A pool robot has two water outlets and uses one at a time. This part closes the idle one. Datum: middle of the hinge line, mm.
- Pivots: two seats, 3.3 wide, in walls that face outward at 35.7 each side of the middle. They are open from above; from 34 inward a roof covers them.
- Duct: 35 bore, axis 22.5 below the hinge. Under the axis its sides run straight down to the floor of the housing's opening, so the mouth has a rim at the top and sides only. Its mouth lies on a cylinder of 125.6 radius that leans back 32.5° and passes 14.2 in front of the hinge.
- Opening in the housing: 81 wide at the hinge, 69 at its foot, 35.5 below.
- Top of the housing, which the shut flap carries on: a saddle, 7.5 above the hinge at a point 75 behind it. From there it falls toward the flap on a radius of 720 and rises to each side on one of 1100.
- Stop: an upright wall directly under each end of the hinge, from 3.4 to 7.6 down.
- A jet of 65 L/min opens it to about 70°. It must fall shut under water within 2 s, unpowered.
- Sun and chlorinated water; 100,000 a year.

Only its own weight shuts this flap, so density picks the material. About 8 cm³ of PVC weigh some 3 g, or 30 mN, under water. ASA would leave about a fifth of that, and PP would float.

The plate is 2.4 mm thick and follows the mouth's cylinder, so it lies on the rim at the top and sides, and suction holds it there. It clears the housing's opening by 0.6 mm. At the duct's foot, which has no rim, this leaves a slit of 35 x 0.6 = 21 mm², about 2% of the duct's section.

Two ears carry inward stubs of 3 mm. Their last millimetre is a cone: it spreads the ears on the way in, then sits under the roof of the seat, and lets go under an overload. Each ear has a heel 7 mm long that comes to lie flat on the upright wall at 70°. Injection moulding forms plate, ears and stubs together. Whether it closes within 2 s is to be tested.

CAD program (build123d, mm):

```python
"""Outlet flap. Of PVC, which sinks: under water it weighs 30 mN, and falls shut while the pumps pause."""

import math
from build123d import *

CROWN_Z = 184
CROWN_R = 720
SADDLE_R = 1100
FLAP_FACE_Y, FLAP_LEAN, FLAP_R, FLAP_T = 92, 32.5, 128, 2.4  # face at the hinge's height; lean from upright
FLAP_TOP, FLAP_FOOT, FLAP_Z, FLAP_BOW, FLAP_CORNER, FLAP_GAP = 40, 34, 141, 2.5, 7, 0.6
HINGE_Y = 75
HINGE_Z = 176.5
EAR_X = 36
EAR_R = 2.8
HEEL = 7
FLAP_OPEN = 70
HEEL_TIP = 89 - FLAP_OPEN  # degrees under the horizontal, so that the open flap's heel lies flat on an upright wall
STUB_D, STUB_L, STUB_CONE = 3, 3, 1
ENDS = [Rot(0, 0, 0), Rot(0, 0, 180)]


def tan(degrees):
    return math.tan(math.radians(degrees))


def polar(radius, degrees):
    return radius * math.cos(math.radians(degrees)), radius * math.sin(math.radians(degrees))


def slab(width, length, root, tip, corner=0.0, draft=1.0):
    """A rib, pad or pocket along z, with those sizes at its root, drafted toward its tip."""
    less = abs(tip - root) * tan(draft)
    with BuildPart() as block:
        for z, inset in ((root, 0), (tip, less)):
            with BuildSketch(Plane.XY.offset(z)):
                RectangleRounded(width - 2 * inset, length - 2 * inset, corner - inset) if corner else Rectangle(width - 2 * inset, length - 2 * inset)
        loft(ruled=True)
    return block.part


def turned(profile):
    """A body of revolution about z through points (radius, z) or (radius, z, corner radius)."""
    with BuildPart() as body:
        with BuildSketch(Plane.XZ) as section:
            Polygon(*[point[:2] for point in profile], align=None)
            for x, y, corner in (point for point in profile if len(point) == 3):
                fillet(section.vertices().sort_by_distance((x, y, 0))[0], corner)
        revolve(axis=Axis.Z)
    return body.part


def copies(shape, places):
    return [(place if isinstance(place, Location) else Pos(*place)) * shape for place in places]


def above_crown(wall):
    """All that lies over the housing's saddle-shaped top."""
    top, edge = CROWN_Z - wall, 100**2 / (2 * SADDLE_R)
    with BuildPart() as air:
        with BuildSketch(Plane.XZ):
            with BuildLine():
                ThreePointArc((-100, top + edge), (0, top), (100, top + edge))
                Polyline((100, top + edge), (100, top + 40), (-100, top + 40), (-100, top + edge))
            make_face()
        hub = Axis((0, 0, CROWN_Z - CROWN_R), (1, 0, 0))
        revolve(axis=hub, revolution_arc=20)
    return air.part.rotate(hub, -10)


def flap_outline(more):
    """The flap as seen from the front, grown by more."""
    with BuildSketch(Plane.XZ) as outline:
        top, foot, low = FLAP_TOP + more, FLAP_FOOT + more, FLAP_Z + FLAP_GAP - more
        with BuildLine():
            ThreePointArc((-foot, low + FLAP_BOW), (0, low), (foot, low + FLAP_BOW))
            Polyline((foot, low + FLAP_BOW), (top, HINGE_Z), (top + 0.3, 190), (-top - 0.3, 190), (-top, HINGE_Z), (-foot, low + FLAP_BOW))
        make_face()
        fillet(outline.vertices().group_by(Axis.Y)[0], FLAP_CORNER + more)
    return outline.sketch


def flap_drum(inset):
    """The leaning cylinder of the flap's face, about the hinge."""
    lean = Pos(0, HINGE_Y - FLAP_FACE_Y) * Rot(-FLAP_LEAN, 0, 0)
    return lean * Solid.make_cylinder(FLAP_R - inset, 240, Plane((0, FLAP_R, -120), x_dir=(0, 1, 0), z_dir=(0, 0, 1)))


home, r, heel = Pos(0, HINGE_Y, -HINGE_Z), STUB_D / 2, polar(HEEL, -HEEL_TIP)  # the origin lies on the hinge
stub = turned([(0, -1), (r, -1), (r, STUB_L - STUB_CONE), (r - STUB_CONE, STUB_L), (0, STUB_L)])  # its cone spreads the ears, going in and under an overload
with BuildPart() as flap:
    add(flap_drum(0))
    add(flap_drum(FLAP_T), mode=Mode.SUBTRACT)
    with BuildSketch(Plane.YZ.offset(EAR_X), Plane.YZ.offset(-EAR_X - FLAP_T)):  # ears, each with a heel that ends the swing
        Polygon((-5, -EAR_R), (0, -EAR_R), polar(EAR_R, -55), polar(EAR_R, -HEEL_TIP), heel, (heel[0] + 0.1, 0), (heel[0], 1.2), (1.5, EAR_R), (-5, EAR_R), align=None)
    extrude(amount=FLAP_T)
    add(copies(slab(FLAP_T + 0.25, 10, 6, -EAR_R, 0, 0.7), [(side * (EAR_X + FLAP_T / 2), -8.6) for side in (1, -1)]))
    add(flap_drum(0), mode=Mode.INTERSECT)
    add(home * Solid.extrude(flap_outline(0).face().moved(Pos(0, -60)), (0, -70, 0)), mode=Mode.INTERSECT)
    add(home * above_crown(0.2), mode=Mode.SUBTRACT)
    add(copies(stub, [turn * Pos(EAR_X, 0) * Rot(0, -90, 0) for turn in ENDS]))

result = flap.part
```
